On a grooving plane, this hand nut clamps the wooden body onto one of two arms, and is slackened whenever the fence is moved. It runs on a wooden thread, 22 mm over the crests, 18 mm core, 3.4 mm pitch with 60° flanks, and presses on the body around a hole whose rounded mouth is 26.5 mm across; the flat there reaches 19 mm above the arm's axis and 17 mm below it. Bare fingers must reach 5 Nm, the neighbouring arm is 115 mm away, at the widest setting only the first 24 mm of the nut is on the thread, and 80 nuts a year are wanted in a finish fit for a present.

5 Nm by hand needs a large grip, so the nut swells to a bulb 52 mm across; the fingers then supply about 190 N around its rim. It is 49.5 mm long, which keeps the bulb clear of the body and gives the hand room.

The flange is 44 mm across. The clamping force is about 1.1 kN (T / 0.2d), spread over some 740 mm² of flat, or 1.5 MPa on the wood.

Turned and polished acrylic is light and needs no finish coat. The neck between flange and bulb keeps a wall of about 3.8 mm outside the thread, with a cove wide enough for a round tool. The thread has 0.5 mm of play on diameter so that it runs freely on wood, and 1.5 mm chamfers help it start.

CAD program (FreeCAD, mm):

```python
"""Outer nut."""

import FreeCAD as App
import Part
from FreeCAD import Vector
from math import radians, sin, tan

THREAD_D, PITCH = 22, 3.4
THREAD_DEPTH, THREAD_TIP, THREAD_ANGLE, THREAD_PLAY = 2, 0.6, 60, 0.5
ROOT_D = THREAD_D - 2 * THREAD_DEPTH
OUTER_NUT_L = 49.5
NUT_BORE = ROOT_D + THREAD_PLAY
NUT_CHAMFER = 1.5
OUTER_NUT = [(15, OUTER_NUT_L, 1), (15, 47.5), (26, 41.5, 17), (26, 23, 17), (17.5, 14.5), (13.5, 7, 3), (22, 5.5, 2), (22, 0, 1)]
NECK_RING, NECK_RING_W = (17.1, 14.5), 0.8


def outline(corners):
    """The face inside a list of corners."""
    points = [Vector(0, c[0], c[1]) for c in corners]
    bends = []
    for i, (x, y, *radius) in enumerate(corners):
        point = points[i]
        if not radius:
            bends.append([point])
            continue
        r = radius[0]
        before = (points[i - 1] - point).normalize()
        after = (points[(i + 1) % len(points)] - point).normalize()
        half = before.getAngle(after) / 2
        reach = r / tan(half)
        middle = (before + after).normalize() * (r / sin(half) - r)
        bends.append([point + before * reach, point + middle, point + after * reach])

    edges = []
    for i, bend in enumerate(bends):
        if len(bend) == 3:
            edges.append(Part.Arc(*bend).toShape())
        following = bends[(i + 1) % len(bends)]
        edges.append(Part.LineSegment(bend[-1], following[0]).toShape())
    return Part.Face(Part.Wire(edges))


def thread_grooves(root_d, outward, length):
    """The turns of a right-hand V-groove that opens outward (1) or inward (-1) from root_d."""
    root, rise = root_d / 2, THREAD_DEPTH + 0.2
    mouth, half = root + outward * rise, THREAD_TIP / 2 + rise * tan(radians(THREAD_ANGLE / 2))
    turns = int(length / PITCH) + 3
    path = Part.Wire(Part.makeLongHelix(PITCH, turns * PITCH, root, 0))
    section = Part.makePolygon([
        Vector(root, 0, -THREAD_TIP / 2),
        Vector(mouth, 0, -half),
        Vector(mouth, 0, half),
        Vector(root, 0, THREAD_TIP / 2),
        Vector(root, 0, -THREAD_TIP / 2),
    ])
    groove = path.makePipeShell([section], True, True)
    return groove.translated(Vector(0, 0, -PITCH))


bore = [
    (NUT_BORE / 2 + NUT_CHAMFER, 0),
    (NUT_BORE / 2, NUT_CHAMFER),
    (NUT_BORE / 2, OUTER_NUT_L - NUT_CHAMFER),
    (NUT_BORE / 2 + NUT_CHAMFER, OUTER_NUT_L),
]
ring_r, ring_z = NECK_RING
neck_ring = outline([
    (ring_r, ring_z),
    (ring_r, ring_z + NECK_RING_W),
    (ring_r + 2, ring_z + NECK_RING_W),
    (ring_r + 2, ring_z),
])
profile = outline([*bore, *OUTER_NUT]).cut(neck_ring).Faces[0]

nut = profile.revolve(Vector(0, 0, 0), Vector(0, 0, 1), 360)
nut = nut.cut(thread_grooves(THREAD_D + THREAD_PLAY, -1, OUTER_NUT_L))

result = nut
Part.show(result)
```
